A plastic lid on a laboratory instrument turns on one rod across its full width. Distances are from the rod's middle.
- The rod lies in 8.1 mm holes in two plastic walls of the housing. Their facing sides are 66.5 mm from the middle, their hidden sides 69.5 mm.
- Between them the lid has ten eyes with 8.3 mm bores, the outermost in its side walls 65 mm from the middle.
- The rod goes in from one end, from inside the housing, once the lid is in place. It must not wander out afterwards, and must come out again for repair.
- Behind the left wall 30 mm is free, behind the right one 160 mm.
- The lid weighs 0.3 kg. A 5 N push at the open lid's edge, 275 mm from the axis, is held by a stop 14.1 mm from the axis, so the rod takes about 100 N.
- It is wiped with 70% ethanol and gets no oil.
- 1,000 a year.

Stainless 303 turns well and needs no coating against ethanol. The rod is bright bar, 8 mm in diameter, so only its ends are machined.

If the whole 100 N came on the middle of the 133 mm between the walls, the bending stress would be 100 x 133 / 4 / 50.3 = 66 MPa, which is low for this steel. The lid's ten eyes spread the load, so the real figure is lower.

The rod is 146 mm long and stands 3.5 mm out of each wall on the hidden side. There a groove, 5 mm in diameter and 0.75 mm wide, takes a standard E-clip. The grooves' inner sides are 140 mm apart and the walls measure 139 mm over their hidden sides, so the clips keep the rod in with about 0.5 mm of play at each end. They lie outside the loaded span, so the thinner section there carries no bending. Chamfers of 0.4 mm lead the rod through the row of eyes.

The part in CadQuery (millimetres):

```python
"""Hinge rod."""

import cadquery as cq

ROD_D = 8
ROD_L = 146
ROD_SPAN = 140
ROD_GROOVE, ROD_GROOVE_W = 5, 0.75  # DIN 6799
BREAK = 0.4

groove = (
    cq.Workplane("XY", origin=(0, 0, ROD_SPAN / 2))
    .circle(ROD_D / 2)
    .circle(ROD_GROOVE / 2)
    .extrude(ROD_GROOVE_W)
)

hinge = (
    cq.Workplane("XY")
    .cylinder(ROD_L, ROD_D / 2)
    .edges("%CIRCLE")
    .chamfer(BREAK)
    .cut(groove)
    .cut(groove.rotate((0, 0, 0), (1, 0, 0), 180))
)

result = hinge
```
